Two people carry a mover of up to 45 kg, each by one folding grip on its side, so a grip takes about 220 N, and twice that when snatched. It swings on 3 mm pins in two feet 77 mm apart; each foot has a slot 9.4 mm wide whose floor lies 6 mm below the pin, and friction washers 0.5 mm thick go on both sides of each leg. It hangs down when not in use and lifts to 19° above level, passing under a sheet edge 15 mm above the pins and 10 mm outboard of them. Rain, mud and bare hands are normal; 3,000 a year.

A plain loop of 8 mm stainless 304 rod does this with two bends and no coating to wear off. With 220 N at mid-span, the bar sees at most 220 x 77 / 4 / 50.3 = 84 MPa, and 168 MPa when snatched.

The rod fits the 9.4 mm slots with room for a washer on each side. The bends have a 12 mm radius at the rod's middle. The bar lies 32 mm from the pins, far enough for fingers but tight for gloves.

Each leg runs only 4 mm past its pin. Its corner then swings at 5.7 mm radius and misses the slot's floor, 6 mm away. The pin holes are 3.1 mm, drilled through both legs on one line, so the loop turns freely and the washers alone provide the friction.

CAD program (build123d, mm):

```python
"""Handle."""

from functools import cache
from build123d import *

HANDLE_D, HANDLE_SPAN, HANDLE_REACH, HANDLE_BEND, HANDLE_TAIL = 8, 77, 32, 12, 4
FOOT_PIN = 3
PIN_PLAY = 0.1


@cache
def make_handle():
    """The pin's axis is x; the loop points along +z."""
    half = HANDLE_SPAN / 2
    with BuildPart() as handle:
        with BuildLine(Plane.XZ) as path:
            FilletPolyline((-half, -HANDLE_TAIL), (-half, HANDLE_REACH), (half, HANDLE_REACH), (half, -HANDLE_TAIL), radius=HANDLE_BEND)
        with BuildSketch(Plane.XY.offset(-HANDLE_TAIL)):
            with Locations((-half, 0)):
                Circle(HANDLE_D / 2)
        sweep(path=path.line)
        Cylinder((FOOT_PIN + PIN_PLAY) / 2, 2 * HANDLE_SPAN, rotation=(0, 90, 0), mode=Mode.SUBTRACT)
    return handle.part


result = make_handle()
```
